The deck of a small mobile robot needs a carrier for its bumper rim, clear cover and controller board. Two are needed a year, for dry indoor use. Positions are in mm from the deck's centre.

- Rests on eight M3 standoffs at (±84, ±27) and (±27, ±84).
- Rim and cover are bolted through it by M3 at (±111, ±92) and (±92, ±111). The rim's recess is 233 mm square with 19.5 mm corner radii.
- Four upright motor drums, 68 mm across, pass through at (±70, ±70). Each has a plug, 14 mm wide, that reaches 40 mm from the drum's axis towards the centre. The carrier must lower over them.
- Power plugs rise through the middle inside an 80 mm circle. Their leads turn down 48 mm from the centre.
- Controller board: M3 at (±18, 63) and (±18, 97). Cable clamp: M3 at (±10, 100).
- Load: 50 N pressed on the cover, midway between the two bolts of a corner.

Everything here lies in one plane, so a flat laser-cut sheet does the job without bends or tooling. I use 5052-H32 aluminium, 2.28 mm thick, tumbled and black anodised.

The outline is 232 mm square, which leaves 0.5 mm a side in the rim. The drum holes are 70 mm, 1 mm clear all round. A 20 mm wide slot along each diagonal joins them to the middle window, so the drums' plugs pass as the tray comes down. The window reaches 55 mm from the centre and clears the leads at 48 mm. 

The drum holes leave narrow strips at the corners, and these decide the thickness. With 50 N on a corner, each of its two bolts takes 25 N. About 35 mm from the bolt the strip is 13.5 mm wide and sees about 75 MPa, well under the alloy's yield of roughly 190 MPa. All screw holes are 3.4 mm.

The model, in CadQuery:

```python
"""Tray."""

import math
import cadquery as cq

HIP_XY = 70  # the drums' axes stand on a square
CLEARANCE = {2: 2.4, 2.5: 2.9, 3: 3.4, 4: 4.5}
CASE_D = 68
TRAY_POST = (84, 27)
TRAY_T = 2.28
TRAY_SIDE = 232
TRAY_WINDOW = 55
DECK_CORNER = 22
DECK_BOLT = (111, 92)
PLUG_SIZE = (14, 6, 20)
CONTROL_Y = 80
CONTROL_HOLE = (18, 17)
TETHER_CLAMP_Y = 100
TETHER_CLAMP_X = 10
QUADRANTS = ((1, 1), (-1, 1), (-1, -1), (1, -1))


def four(x, y):
    return [(sx * x, sy * y) for sx, sy in QUADRANTS]


def eight(x, y):
    return four(x, y) + four(y, x)


HIPS = four(HIP_XY, HIP_XY)
CONTROL_HOLES = [(x, CONTROL_Y + y) for x, y in four(*CONTROL_HOLE)]
CLAMP_HOLES = [(side * TETHER_CLAMP_X, TETHER_CLAMP_Y) for side in (1, -1)]

tray = (
    cq.Workplane("XY")
    .box(TRAY_SIDE, TRAY_SIDE, TRAY_T, centered=(True, True, False))
    .edges("|Z")
    .fillet(DECK_CORNER - 3)
    .faces(">Z")
    .workplane(origin=(0, 0, 0))
    .pushPoints(HIPS)
    .hole(CASE_D + 2)
)

window = (  # round the power plugs and their leads
    cq.Workplane("XY")
    .polyline(sorted(eight(TRAY_WINDOW, 28), key=lambda at: math.atan2(at[1], at[0])))
    .close()
    .extrude(TRAY_T)
    .edges("|Z")
    .fillet(5)
)
tray = tray.cut(window)

way = cq.Workplane("XY").box(2 * HIP_XY, PLUG_SIZE[0] + 6, TRAY_T, centered=(True, True, False))
for turn in (45, -45):  # ways for the drums' plugs
    tray = tray.cut(way.rotate((0, 0, 0), (0, 0, 1), turn))

tray = (
    tray.faces(">Z")
    .workplane(origin=(0, 0, 0))
    .pushPoints(eight(*TRAY_POST) + eight(*DECK_BOLT) + CONTROL_HOLES + CLAMP_HOLES)
    .hole(CLEARANCE[3])
)

result = tray
```
